- A wheel gearmotor rides on the end of its axle. This part alone keeps it from turning, and must let it follow the axle's small wobble.
- Datum: the axle's axis.
- Gearmotor: 60 mm square flange with a 50 mm pilot, 3 long, and four 5.5 mm through holes on a 70 circle at 45 degrees. Its screws come from the motor side.
- Anchor: an M8 screw in the robot's side plate, 140 mm from the axis, inside two flanged rubber bushes with 20 mm necks and 28 mm flanges.
- Room: 9 mm between the gearmotor's flange and the side plate. A 2.5 mm hex key must still pass through it to a set screw.
- Torque: 30 N m peak.
- Inside a splash-proof body; 100 a year.

The anchor carries 30 N m / 0.14 m = 214 N. A flat arm in the plane of that force needs little thickness, so I cut it from 5 mm S235 by laser. That leaves 4 mm to the side plate for the bush's flange and the hex key.

The arm is 26 mm wide. Just beyond the fillets at its root, 100 mm from the anchor, it sees 21 N m, or 38 MPa. The 10 mm fillets ease the step to the 60 mm square head.

The head has a 50.3 mm hole over the pilot and four M5 threads. Tapping the arm itself does away with nuts, for which there is no room on the plate side. The eye is 34 mm across with a 20 mm hole for the bushes' necks, so 7 mm of steel stands around the rubber.

The part in FreeCAD (millimetres):

```python
"""Torque arm."""

import math
import FreeCAD as App
import Part
from FreeCAD import Vector


def bolt_circle(d, count, start=0):
    return [Vector(d / 2 * math.cos(a), d / 2 * math.sin(a), 0) for a in (math.radians(start + 360 * k / count) for k in range(count))]


def upright_edges(shape):
    return [e for e in shape.Edges if e.BoundBox.ZLength > arm_t / 2]


pilot_d = 50
reducer_w = 60
reducer_holes = bolt_circle(70, 4, 45)
arm_t = 5
arm_l = 140
arm_w = 26
arm_eye = 34
arm_pilot = pilot_d + 0.3
arm_bush = (28, 20, 12)

eye_centre = Vector(arm_l, 0, 0)

plate = Part.makeBox(reducer_w, reducer_w, arm_t, Vector(-reducer_w / 2, -reducer_w / 2, 0))
plate = plate.makeFillet(4, upright_edges(plate))
arm = Part.makeBox(arm_l, arm_w, arm_t, Vector(0, -arm_w / 2, 0))
eye = Part.makeCylinder(arm_eye / 2, arm_t, eye_centre)
eye.rotate(eye_centre, Vector(0, 0, 1), 180)  # seam inside the arm

body = plate.multiFuse([arm, eye]).removeSplitter()
corners = [e for e in upright_edges(body) if abs(abs(e.CenterOfMass.y) - arm_w / 2) < 0.001]
body = body.makeFillet(10, corners)

holes = [Part.makeCylinder(arm_pilot / 2, arm_t)]
holes += [Part.makeCylinder(2.5, arm_t, p) for p in reducer_holes]
holes.append(Part.makeCylinder(arm_bush[1] / 2, arm_t, eye_centre))

result = body.cut(holes)
Part.show(result)
```
